On a packing robot's wrist, two plates swing the tool. Each plate is slit and clamped on the squared end of a common shaft. If a clamp were to slacken, the plate could creep off sideways over open packs. This part prevents that and covers the square joint.

- Plate: outer face flat, with a rounded end of 21 mm radius about the shaft. In it an 11 mm square hole and a 2.6 mm slit. A notch for the clamp screw's head is cut right through the rounded end: it starts 13 mm to one side of the shaft's axis and 5.8 mm from it away from the tool, and its corner, rounded to 1.6 mm, comes within 14.8 mm of the axis.
- Shaft: its end lies 0.2 mm below the plate's face, with a central M4 thread 10.5 mm deep.
- Side force: up to about 150 N when the payload is swung at 5 g.
- The wrist is wiped by hand, so no edge or screw head should catch a cloth.
- Needed: 120 a year.

A plain disc on a central screw does both jobs. It is turned from stainless 303, parted off and faced, and needs no coating where it is wiped.

The square hole measures 15.6 mm over its corners. A 32 mm disc covers it with 8 mm to spare all round, and still stays 5 mm inside the plate's rounded end. But it overhangs the clamp screw's notch by 1.2 mm, and its sharp lower edge can catch a cloth there. So the diameter is 28 mm: that stays 0.8 mm clear of the notch and still covers the square with 6 mm to spare. Because the shaft stops 0.2 mm short of the face, the disc bears on the plate and not on the shaft, so the screw really holds the plate on.

The thickness is 3 mm. That sinks an M4 countersunk head flush and keeps a 0.8 mm cylindrical land under the cone. The outer edge has a 1 mm chamfer for the cloth. One M4 holds 150 N many times over.

CAD program (FreeCAD, mm):

```python
"""Pivot cap."""

import FreeCAD as App
import Part
from FreeCAD import Vector

CLEARANCE = {3: 3.4, 4: 4.5, 5: 5.5, 6: 6.6, 8: 9}
PIVOT_CAP = 28  # it stays clear of the notch for the clamp screw's head
THICKNESS = 3

cap = Part.makeCylinder(PIVOT_CAP / 2, THICKNESS)
top_edge = [e for e in cap.Edges if abs(e.CenterOfMass.z - THICKNESS) < 1e-6]
cap = cap.makeChamfer(1, top_edge)

# countersunk screw hole
bore = Part.makeCylinder(CLEARANCE[4] / 2, THICKNESS)
countersink = Part.makeCone(CLEARANCE[4] / 2, 4.48, THICKNESS - 0.77, Vector(0, 0, 0.77))

result = cap.cut(bore).cut(countersink)
Part.show(result)
```
